Please design the member that ties the two long beams of a robot track's bed section together. The beams are 146 mm square steel tubes with their inner faces 424 mm apart. Take heights from their underside and widths from the centre line between them.

At a section's end the member also takes four M12 screws, at ±162 mm and at heights of 73 and 110 mm. They join the next section or hold two stop posts. Their heads and nuts, up to 21 mm across, can only be put in and tightened from the side away from the joint.

Worst case: a carriage hits the stops, and each post, at ±162 mm, brings 37 kN along the track at a height of 320 mm. The M12 screws can't hold that alone: behind each post a block, 51 mm wide and 76 mm long, is welded on top of the member, and an M20 screw through it takes the post's pull of 82 kN at a height of 171 mm. The place is a shop floor with chips and coolant splash. We need 3,000 a year, and one version should serve everywhere.

Each post's force acts 247 mm above the member's middle, so it twists the member with 37 × 0.247 = 9.1 kN·m. A closed section resists that best. I use the beams' size of box tube, 146.05 mm square with a 7.94 mm wall, in S235, sawn square to 424 mm so that it fits between the beams and can be welded all round. At its top and bottom walls the beams' corners, rounded to 16 mm, leave a groove that is 2 mm wide at the root; there the weld must fill the groove, as a fillet finds no face to lie on.

The joint wall has four 14 mm holes for the M12 screws. Opposite each, the far wall has a 32 mm hole that passes the head or nut and a socket. These access holes stand 37 mm apart, which leaves only 5 mm between them. The far wall is therefore the weak section: the twist puts about 33 kN of shear through the remaining 590 mm², or 56 MPa, which S235 bears.

Every member is drilled alike in one jig, so any of them fits any place.

The model, in FreeCAD:

```python
"""Cross member. X runs from the centre line between the beams, Y from the joint face into the member, Z up from the floor: the underside lies at 69.85."""

import FreeCAD as App
import Part
from FreeCAD import Vector

PAD_THICK = 31.75
FOOT_THICK = 38.1
BEAM = 146.05
BEAM_WALL = 7.94
BEAM_X = 285
BEAM_LOW = PAD_THICK + FOOT_THICK
BEAM_Z = BEAM_LOW + BEAM / 2
CROSS_HALF = BEAM_X - BEAM / 2
POST_X = 162
SPOTS = [(x, z) for x in (-POST_X, POST_X) for z in (143, 180)]


def rounded_bar(size, radius):
    """A square bar along X, centred in the member, with its long edges rounded."""
    corner = Vector(-CROSS_HALF, BEAM / 2 - size / 2, BEAM_Z - size / 2)
    bar = Part.makeBox(2 * CROSS_HALF, size, size, corner)
    long_edges = [e for e in bar.Edges if e.BoundBox.XLength > CROSS_HALF]
    return bar.makeFillet(radius, long_edges)


tube = rounded_bar(BEAM, 2 * BEAM_WALL).cut(rounded_bar(BEAM - 2 * BEAM_WALL, BEAM_WALL))

# Each hole runs from the middle of the tube out through one wall
holes = []
for x, z in SPOTS:
    middle = Vector(x, BEAM / 2, z)
    holes.append(Part.makeCylinder(32 / 2, BEAM, middle, Vector(0, 1, 0)))
    holes.append(Part.makeCylinder(14 / 2, BEAM, middle, Vector(0, -1, 0)))

result = tube.cut(holes)
Part.show(result)
```
